We need a collar for the motor shaft of a robot joint, 6,000 a year. It backs a slipping brake disc and keeps the shaft's rear bearing in place. Heights are from the housing's deck: the bearing's inner ring, 33.8 mm across, ends 3 mm below it, and the shaft passes out through a 38 mm opening.

A bronze friction washer, 30.2 mm inside and 40 mm outside, must rest 6 mm above the deck. A spring presses washer and disc toward the collar with 520 N, and the brake slips at 2.9 N m, half of it through this side. The shaft is 30.012 mm in diameter and turns at up to 2,020 rpm.

The collar passes 520 N from the washer to the bearing's inner ring without touching anything that stands still. I turn it from free-cutting steel bar. Steel gives the bronze a hard face to rub on and expands with the shaft, so the press fit keeps its grip when the motor is warm.

The bore is 29.96 mm, 0.05 mm tight. Through the opening runs a sleeve of 33.6 mm, just smaller than the inner ring, so it can't rub on the bearing's shield; 2.2 mm remain to the housing all round. On its end face of about 144 mm² the spring gives only 3.6 MPa.

Above the deck it widens to a flange of 41 mm, 2 mm thick. After the edge chamfer its flat face is still 40.2 mm across and backs the whole washer. The flange's underside runs 4 mm above the deck.

CAD program (build123d, mm):

```python
"""Large brake collar. Holds the rear bearing on the shaft and backs the slipping star; the deck is z = 0"""

from dataclasses import dataclass
from math import ceil
from build123d import *

LEAD_IN = 0.4
PRESS = 0.04
FLANGE_LIP = 2.2
BEARING_WIDTH, SEAL_WIDTH, PLATE, DECK = 7, 4, 5, 7
PLATE_RIM, PLATE_STEP = 3, (0.3, 0.8)  # the bearing plate's clamped rim, and the taper from the gear's seat into its tight one
SEAM_GAP = 0.2
TUBE_COLLAR = (1.2, 1)  # the square stop of a cable tube: proud, high
SEAL_SEAT = {18: 26, 20: 28, 22: 30, 25: 33, 26: 34, 30: 37}  # narrow shaft seals, series G: shaft and seat
STAR_Z = 6.5
MAGNET_Z = 18.6
STAR_THICK = 2
FRICTION_WASHER = 0.5
BEARING_SHIM = 1
SLIP_SPRING = 2
SHIM = 0.5
CIRCLIP_Z = STAR_Z + STAR_THICK + FRICTION_WASHER + SLIP_SPRING + SHIM
PIN_HEAD = 9
SOLENOID_R = 6.5
MAGNET_HIGH = 4


@dataclass(frozen=True)
class Skin:
    """The outside of a T-shaped housing and of its cap."""
    r: float
    port_r: float
    port: float  # axis to the port's rim
    mouth: float  # height of the output end
    blend: float
    wall: float
    rim: tuple  # the cap's rim: height on the axis, slope
    top: tuple  # the cap's top: height on the axis, slope
    lean: float  # of the cap's tall side
    rounds: tuple  # of the cap's edge: tall side, short side
    screw_r: float = 0
    screw_angles: tuple = ()
    screw_sink: float = 0


@dataclass(frozen=True)
class Coupling:
    """A keyhole connection: ten hexagon screws in a port, a flange that twists under their heads, and a screw that locks it there"""
    thread: int
    bolt_r: float
    thread_depth: float
    pilot_r: float
    recess: float
    bore_r: float
    neck_r: float
    twist: float
    align_r: float  # seat of the alignment screw's head
    align_length: float
    align_angle: float = 0
    cored: bool = False  # the bore stays as cast, because the gear lies close behind it

    spigot_r = property(lambda c: c.bore_r - (3 if c.cored else 0.2))


@dataclass(frozen=True)
class Deck:
    """The layout of brake, encoders and board under a cap"""
    post_r: float
    board_r: float
    hole_r: float
    magnet_r: float
    motor_plug_r: float

    pin_r = property(lambda d: d.post_r - 2)
    star_r = property(lambda d: d.pin_r - PIN_HEAD / 2 + 1.8)
    disc_r = property(lambda d: d.pin_r - SOLENOID_R - 0.5)
    rim_plug_r = property(lambda d: d.board_r - 4.5)


@dataclass(frozen=True)
class Circlip:
    """DIN 471, over a DIN 988 shim ring"""
    groove_r: float
    thick: float
    back: float
    lug: float
    gap: float
    shim_r: float

    slot = property(lambda c: c.thick + 0.1)


@dataclass(frozen=True)
class Size:
    """One of the three sizes of joint module."""
    name: str
    skin: Skin
    coupling: Coupling
    layout: Deck
    clip: Circlip
    out: float  # origin to the rim that the output flange mates with
    slide_r: float  # inside the slide ring
    ring_r: float  # between slide ring and flat ring
    ring_thick: float
    gear: int  # frame size: pitch circle in tenths of an inch
    gear_r: float
    gear_length: float
    gear_grip: float  # brim and outer bearing ring
    roller_r: float
    roller: float
    gear_thread: int
    gear_bolt_r: float
    output_bolt_r: float
    face_seal_r: float  # inside the O-ring between the gear's output ring and the flange
    web: float  # of the output flange
    seat: float  # height of the gear's seat on the bearing plate
    seat_thick: float
    stator_r: float
    gap_r: float
    rotor_bore_r: float
    stack: float
    overhang: float  # end windings
    lead_r: float
    journal_r: float
    bearing_r: float
    nose_r: float  # under the wave generator
    shaft_bore_r: float
    tube_r: float
    tube_bore_r: float

    gear_face = property(lambda s: s.seat - s.gear_length)
    hub = property(lambda s: s.out + s.gear_face)  # height of the output flange above the mating rim
    ring_width = property(lambda s: s.out + s.skin.mouth - FLANGE_LIP - SEAM_GAP)
    stack_low = property(lambda s: s.seat + PLATE + 1.5 + s.overhang)
    stack_top = property(lambda s: s.stack_low + s.stack)
    deck = property(lambda s: s.stack_top + s.overhang + 3 + DECK)
    barrel_r = property(lambda s: s.stator_r + s.skin.wall)
    ledge = property(lambda s: s.seat + PLATE_RIM)  # of the housing, on which the bearing plate lies
    floor = property(lambda s: s.ledge + s.seat_thick)
    plate_r = property(lambda s: s.gear_r - PLATE_STEP[0])
    plate_hub_r = property(lambda s: s.bearing_r + 3)
    brim_r = property(lambda s: s.roller_r + 0.3)
    o_ring_r = property(lambda s: ceil(s.roller_r + 2))
    gear_pilot_r = property(lambda s: s.o_ring_r - 1.5)
    track_r = property(lambda s: ceil(s.nose_r) - 1)  # under the output seal's lip
    front_bearing = property(lambda s: s.seat + PLATE - BEARING_WIDTH)
    rear_bearing = property(lambda s: s.deck - 2 - BEARING_SHIM - BEARING_WIDTH)
    groove_top = property(lambda s: s.deck + CIRCLIP_Z + s.clip.thick)
    motor_seal_r = property(lambda s: SEAL_SEAT[2 * s.journal_r] / 2)
    output_seal_r = property(lambda s: SEAL_SEAT[2 * s.track_r] / 2)
    tube_low = property(lambda s: s.gear_face - s.web - 4)
    tube_stop = property(lambda s: s.gear_face + 1 - SEAL_WIDTH - TUBE_COLLAR[1])
    magnet_seat_r = property(lambda s: s.tube_r - 0.3)
    tube_top = property(lambda s: s.deck + MAGNET_Z + MAGNET_HIGH)


ARM_DECK = Deck(post_r=31, board_r=44, hole_r=11.5, magnet_r=17, motor_plug_r=31.5)
LARGE = Size(
    "Large",
    Skin(r=75, port_r=74.5, port=86.7, mouth=-80.5, blend=9, wall=5, rim=(51, 18.5), top=(81, 6), lean=3.5, rounds=(15, 9),
         screw_r=65, screw_angles=(30, 90, 150, 210, 270, 330), screw_sink=5.5),
    Coupling(thread=6, bolt_r=64.5, thread_depth=13, pilot_r=72, recess=5, bore_r=57, neck_r=55, twist=9, align_r=74.2, align_length=20),
    ARM_DECK, Circlip(groove_r=14.3, thick=1.5, back=3.5, lug=5, gap=4.2, shim_r=21),
    out=89.3, slide_r=71.4, ring_r=72.9, ring_thick=3,
    gear=32, gear_r=71, gear_length=42, gear_grip=26, roller_r=55.5, roller=7, gear_thread=5, gear_bolt_r=66, output_bolt_r=50,
    face_seal_r=42, web=10, seat=-40, seat_thick=10,
    stator_r=50, gap_r=32, rotor_bore_r=22, stack=30, overhang=6, lead_r=38,
    journal_r=15, bearing_r=21, nose_r=14, shaft_bore_r=11.5, tube_r=10.8, tube_bore_r=9)


def half_section(*corners):
    """The outline of a turned piece through (r, z) corners; a third number chamfers that corner."""
    points = []
    for before, corner, after in zip(corners[-1:] + corners[:-1], corners, corners[1:] + corners[:1]):
        here = Vector(corner[:2])
        points += [here + (Vector(p[:2]) - here).normalized() * corner[2] for p in (before, after)] if corner[2:] else [here]
    with BuildSketch(Plane.XZ) as outline:
        Polygon(*points, align=None)
    return outline.sketch


s = LARGE

r, low, top = s.journal_r - PRESS / 2, s.rear_bearing + BEARING_WIDTH - s.deck, STAR_Z - FRICTION_WASHER
with BuildPart() as collar:
    revolve(half_section((r, low, LEAD_IN), (s.journal_r + 1.8, low), (s.journal_r + 1.8, top - 2), (s.journal_r + 5.5, top - 2),
                         (s.journal_r + 5.5, top, LEAD_IN), (r, top)), Axis.Z)

result = collar.part
```
